- One of two side latches that hold a pool robot's dirt tray to its shell; wet fingers open it.
- Datum: floor under the robot's centre; x along the robot, y outward, z up.
- Tray: two lugs centred at x = ±21, 5 mm wide, with 3.2 mm holes for a pivot at y = 135.5, z = 40. The lugs stop the latch 30° open.
- Shell: a recess 66 mm wide with its back wall at y = 125.5. Its floor is a sill through y = 129.7, z = 73.3 that rises outward at 10°. Between x = -8 and 8 a groove lies behind the sill's edge at y = 129.2.
- Load: 60 N from the tray, half of the 120 N at the robot's lifting handle. It should open at 5 to 20 N and never by itself.
- The same piece must fit both sides.
- Sun, chlorine; 80,000 a year.

The sill is square to the line from the pivot, so weight alone doesn't turn the latch. Two hangers rest on it, and something else has to keep the latch shut: a tongue, 2.6 mm thick, that springs from one hanger and drops a barb 0.8 mm deep behind the sill's edge.

The tongue is about 18 mm long to the barb. Lifting it 0.8 mm takes about 6 N and strains it by 1%, fine for PC-ABS, though sun ages it. The barb's back slopes at 50°. With a friction of 0.3 and a lever of two to one, the finger pulls about 7 N.

The finger slot is 30 mm high and up to 68 mm wide. Around it runs a 2.5 mm crowned skin with a rim, and ribs lead the pivots' load up to that rim. Pins of 3 mm press into bores of 2.97 mm on both sides of each lug. The injection mould parts at the back, with side pins for the bores and a slide under hangers and tongue.

The part in CadQuery (millimetres):

```python
"""Latch."""

import math
import cadquery as cq

wall = 2.5
sill_z = 73.3
sill_y = 129.2
recess_y = 125.5
sill_mid = 129.7
sill_lean = 10
latch_y, latch_back, latch_r, latch_leg, latch_foot = 143, 132, 235, 31.5, 31
latch_half, latch_half_radii = [(latch_leg, latch_foot), (latch_leg, 61), (51.5, 64.5), (41.5, 117.5)], (3, 4, 3, 9)
slot_half, slot_half_radii = [(35, 76), (31, 106)], (9, 8)
latch_pad = (43, 25, 0.8)  # width, height, rise
pivot_y = 135.5
pivot_z = 40
pivot_l = 16
pivot_seat = 2.97
lug_x = 21
lug_w = 5
knuckle_h, fork_t, fork_h = 8, 2.2, 43  # the pin's seats: a block outside each lug, a rib inside it
tie_h, latch_rim = 24, 2.8  # ribs that carry the leg's walls on to the slot's rim
hanger_x, hanger_w, tongue_tip, tongue_barb, tongue_t, tongue_catch, tongue_top = 14, 11, 6, 4, 2.8, 0.8, 76.3
tongue_return = 50  # slope of the barb's back: it lets go at 7 to 15 N on the slot and locks only beyond a friction of 0.8


def slope(degrees):
    return math.tan(math.radians(degrees))


def sill(y):
    return sill_z + (y - sill_mid) * slope(sill_lean)


def block(x, z, length, width, corner, y0, y1, draft=0.6):
    """A block about (x, z) with round corners, of these sizes at y0, that narrows toward y1."""
    sections = []
    for y, less in ((y0, 0), (y1, abs(y1 - y0) * slope(draft))):
        section = cq.Sketch().rect(length - 2 * less, width - 2 * less)
        if corner:
            section = section.vertices().fillet(corner - less).reset()
        sections.append(section.moved(cq.Location((0, 0, -y))))
    return cq.Workplane("XZ", origin=(x, 0, z)).placeSketch(*sections).loft(ruled=True)


def latch_face(half, radii, y, inset=0):
    """A symmetric outline on the latch at this y, with a radius at each corner."""
    points = [*half, *((-x, z) for x, z in half[::-1])]
    outline = cq.Wire.makePolygon([cq.Vector(x, z, 0) for x, z in points], close=True)
    for (x, z), radius in zip(points, (*radii, *radii[::-1])):
        corner = cq.selectors.NearestToPointSelector((x, z, 0)).filter(outline.Vertices())
        outline = outline.fillet2D(radius, corner)
    if inset:
        outline = outline.offset2D(-inset)[0]
    return outline.moved(cq.Location(cq.Plane.named("XZ", (0, y, 0))))


def latch_body(half, radii, y0, y1, draft, inset=0):
    """A body with this outline at y0 that narrows toward y1."""
    less = abs(y1 - y0) * slope(draft)
    outlines = [latch_face(half, radii, y0, inset), latch_face(half, radii, y1, inset + less)]
    return cq.Workplane(obj=cq.Solid.makeLoft(outlines, True))


def latch_crown(depth):
    """The upright cylinder that lies depth under the latch's face."""
    return cq.Workplane("XY", origin=(0, latch_y - latch_r, 0)).circle(latch_r - depth).extrude(130)


def pivot_bore(side, lead=0.5):
    """The seat of a pivot pin, with a lead-in at its mouth."""
    mouth, end, r = latch_leg, latch_leg - pivot_l - 1, pivot_seat / 2
    profile = [(mouth, 0), (mouth, r + lead), (mouth - lead, r), (end, r), (end, 0)]
    return (
        cq.Workplane("XY", origin=(0, pivot_y, pivot_z))
        .polyline([(side * x, y) for x, y in profile])
        .close()
        .revolve(360, (0, 0, 0), (1, 0, 0))
    )


def make_latch():
    slot_z = slot_half[0][1]
    latch = latch_body(latch_half, latch_half_radii, latch_back, latch_y + 1, 2)
    latch = latch.cut(latch_body(latch_half, latch_half_radii, latch_back, latch_y, 0.8, 2.2).intersect(latch_crown(wall)))
    latch = latch.union(latch_body(slot_half, slot_half_radii, latch_y - 1, latch_back, 1, -latch_rim))

    # Seats for the pivot pins on both sides of each lug, and ribs that lead their load to the slot's rim
    inner, outer = lug_x - lug_w / 2 - 0.4, lug_x + lug_w / 2 + 0.4
    for side in (-1, 1):
        for x, z, length, width in (
            (inner - fork_t / 2, latch_foot + 1 + fork_h / 2, fork_t + 0.1, fork_h),
            ((outer + latch_leg - 1) / 2, pivot_z, latch_leg - 1 - outer, knuckle_h),
            (latch_leg - 1.7, slot_z + 4 - tie_h / 2, fork_t + 0.1, tie_h),
        ):
            latch = latch.union(block(side * x, z, length, width, 0, latch_y - 1, latch_back))
    latch = latch.intersect(latch_crown(0))
    latch = latch.faces(">Y").edges().chamfer(1)

    # raised pad on the leg
    pad = block(0, latch_foot + 1.4 + latch_pad[1] / 2, *latch_pad[:2], 1.5, latch_y - 1.5, latch_y + 1.5, 10)
    latch = latch.union(pad.intersect(latch_crown(-latch_pad[2])))

    # Two hangers carry the tray on the shell's sill; a tongue on one of them clicks behind it
    tip, under, barb = recess_y + 0.6, tongue_top - tongue_t, sill(sill_y) - tongue_catch
    middle = (barb + tongue_top) / 2
    latch = latch.union(block(0, middle, 2 * hanger_x, tongue_top - barb + 0.3, 0, latch_y - 2, latch_back))
    for start, end in ((-hanger_x - hanger_w, -hanger_x), (tongue_tip + 1.4, hanger_x + hanger_w)):
        latch = latch.union(block((start + end) / 2, middle, end - start + 0.4, tongue_top - barb + 0.1, 0, latch_y - 2, tip))
    latch = latch.cut(
        cq.Workplane("YZ")
        .polyline([(recess_y, barb - 1), (latch_back, barb - 1), (latch_back, sill(latch_back)), (recess_y, sill(recess_y))])
        .close()
        .extrude(hanger_x + hanger_w + 1, both=True)
    )
    latch = latch.union(
        cq.Workplane("YZ", origin=(tongue_tip, 0, 0))
        .polyline([(tip, under + 0.1), (latch_back - 1.4, under + 0.1), (latch_back - 1.4, tongue_top - 0.1), (tip, tongue_top - 0.2)])
        .close()
        .extrude(-tongue_tip - hanger_x - 1)
    )
    heel = sill_y - 0.05 - tongue_catch / slope(tongue_return)
    latch = latch.union(
        cq.Workplane("YZ", origin=(tongue_tip, 0, 0))
        .polyline([(tip, under + 0.1), (heel - 0.3, barb), (heel, barb), (heel + (under + 0.1 - barb) / slope(tongue_return), under + 0.1)])
        .close()
        .extrude(-tongue_barb)
    )
    latch = latch.cut(latch_body(slot_half, slot_half_radii, latch_y, latch_back - 0.5, 1, -0.1))
    for side in (-1, 1):  # a pin that is driven on inward drops out, which frees the latch
        latch = latch.cut(pivot_bore(side))
    return latch


result = make_latch()
```
